Inside the right half of a pipe crawler's body, loose wiring lies beside a running roller chain. This part separates them and carries the chain's tension roller. Positions are (y, z): aft of the front axle, and above the floor.

- Four posts with M3 threads, on the wiring side: (164 and 264, 41.5 and 87.5).
- The chain's pins pass 1.4 mm from the other face.
- The bay ends at y 327 and spans z 35 to 94, with corners of R27 below and R10.5 above. The motor needs the space ahead of y 158.
- Wiring enters behind y 308, above z 85.
- Tube round the rear axle: 26 mm, at (285.5, 67.5).
- Connector body 19 x 10.6 at (177, 67.5), with M3 screws 12.5 either side.
- Roller: on a T-slot nut for slot 5, at y 220, adjustable from z 43 to 64.5, side force 80 N.
- Dry, 60 a year.

With the chain 1.4 mm away, the heads of the post screws may not stand out on that side. The part is therefore a plate, flat on that side, and its four post screws are countersunk from the chain's face. The face behind seats on the posts, which set its depth.

I mill it from 10 mm 6061 plate, which leaves metal for a hood over the roller's slot. At 4 mm the wall takes an M3 countersink and gives the connector's screws seven turns of thread.

The outline follows the bay with 0.1 mm of play, so no wire slips round the edge. The upper rear corner is cut away from (308, 85), where the wiring comes down.

The roller's slot is 5.1 wide for the nut's neck, so the nut can't turn as the pin is tightened. It ends at z 71.5, above the roller's top position, and runs out through the lower edge. The axle tube gets a 26.2 hole, the connector a window of 20 x 11.5.

A bare slot would leave the wiring a way through to the chain. With the roller at z 43 the nut covers it only up to z 47.5; the 24 mm above would stand open, 5.1 wide, and a thin lead could pass. So the hood covers the slot on the wiring side, in one with the plate, from the lower edge to z 74. Inside it is 11 mm wide and 3.5 deep, as a T-slot cutter for slot 5 leaves it, and the nut (9 x 9, 3 deep) slides in it. The nut goes in from below before the plate is fitted; then the bay's floor closes that end.

With walls of 1 mm the hood stands 4.5 mm out from the plate. I ask the wiring's designer to lay the leads that cross there over it.

The model, in FreeCAD:

```python
"""Chain guard. It walls the looms off from the chain and carries the tension roller. x and y are the hull's y and z; z leaves the right chain, and the posts seat on the hood's side."""

import FreeCAD as App
import Part
from FreeCAD import Vector

SIDES = (1, -1)  # both ways from a centre
CLEAR = {1.6: 1.8, 2: 2.4, 2.5: 2.9, 3: 3.4, 4: 4.5, 5: 5.5, 6: 6.6}
DECK_Z = 108
BELLY_Z = 22
TAIL_Y = 340
BELLY_R = 40
HULL_WALL = 13
DECK_WALL = 14
BAY_R = 10.5
MAIN_BOARD_Y = 214
MAIN_BOARD_Z = 64.5
MAIN_BOARD_HOLES = [(a * 50, b * 23) for a in SIDES for b in SIDES]
POSTS = [(MAIN_BOARD_Y + a, MAIN_BOARD_Z + b) for a, b in MAIN_BOARD_HOLES]  # they carry the chain guards too
AXLE_Z = 67.5
WHEELBASE = 285.5
GUARD_Y = 158
GUARD_T = 4
GUARD_PLAY = 0.1
GUARD_NOTCH = (308, 85)
SHROUD_D = 26
SEAM_PLUG_Y = 177
SEAM_PLUG_EARS = 12.5
ROLLER_Y = 220
ROLLER_TOP_Z = 64.5
NUT_WAY_W = 11  # a T-slot cutter for slot 5
NUT_WAY_DEPTH = 3.5
HOOD_WALL = 1


def rounded_box(x, y, length, width, radius):
    """A box through the guard's plate, with its upright edges rounded."""
    box = Part.makeBox(length, width, GUARD_T, Vector(x, y, 0))
    return box.makeFillet(radius, [e for e in box.Edges if e.BoundBox.ZLength > GUARD_T / 2])


def roller_way(start, width, height):
    """A way on top of the plate, from y = start to its round end at the roller."""
    r, end = width / 2, ROLLER_TOP_Z + 3
    a = Vector(ROLLER_Y - r, start, GUARD_T)
    b = Vector(ROLLER_Y + r, start, GUARD_T)
    c = Vector(ROLLER_Y + r, end, GUARD_T)
    d = Vector(ROLLER_Y - r, end, GUARD_T)
    arc = Part.Arc(c, Vector(ROLLER_Y, end + r, GUARD_T), d)
    wire = Part.Wire([
        Part.LineSegment(a, b).toShape(),
        Part.LineSegment(b, c).toShape(),
        arc.toShape(),
        Part.LineSegment(d, a).toShape(),
    ])
    return Part.Face(wire).extrude(Vector(0, 0, height))


def bore(points, d):
    return [Part.makeCylinder(d / 2, GUARD_T, Vector(x, y, 0)) for x, y in points]


def countersink(points, d):
    lead = (2.24 * d - CLEAR[d]) / 2 + 0.01
    r = CLEAR[d] / 2
    cones = [Part.makeCone(r + lead, r, lead, Vector(x, y, 0)) for x, y in points]
    return bore(points, CLEAR[d]) + cones


# The dry room's outline in y and z
low = BELLY_Z + HULL_WALL + GUARD_PLAY
high = DECK_Z - DECK_WALL - GUARD_PLAY
tail = TAIL_Y - HULL_WALL - GUARD_PLAY
guard = Part.makeBox(tail - GUARD_Y, high - low, GUARD_T, Vector(GUARD_Y, low, 0))
for y, radius in ((low, BELLY_R - HULL_WALL - GUARD_PLAY), (high, BAY_R - GUARD_PLAY)):
    corner = Vector(tail, y, GUARD_T / 2)
    guard = guard.makeFillet(radius, [e for e in guard.Edges if e.CenterOfMass.distanceToPoint(corner) < 0.001])

guard = guard.cut([
    rounded_box(*GUARD_NOTCH, 40, 40, 5.2),
    rounded_box(ROLLER_Y - 5.1 / 2, ROLLER_TOP_Z + 7 - 60, 5.1, 60, 2.1),  # for a nut DIN 508, slot 5
    rounded_box(SEAM_PLUG_Y - 20 / 2, AXLE_Z - 11.5 / 2, 20, 11.5, 2.1),
])

# a hood shuts the roller's slot off from the wiring
guard = guard.fuse(roller_way(low, NUT_WAY_W + 2 * HOOD_WALL, NUT_WAY_DEPTH + HOOD_WALL)).removeSplitter()
# the nut slides in it, and enters from below
guard = guard.cut(roller_way(0, NUT_WAY_W, NUT_WAY_DEPTH))

guard = guard.cut(bore([(WHEELBASE, AXLE_Z)], SHROUD_D + 0.2))
guard = guard.cut(bore([(SEAM_PLUG_Y + s * SEAM_PLUG_EARS, AXLE_Z) for s in SIDES], 3))  # M3
guard = guard.cut(countersink(POSTS, 3))

result = guard.removeSplitter()
Part.show(result)
```
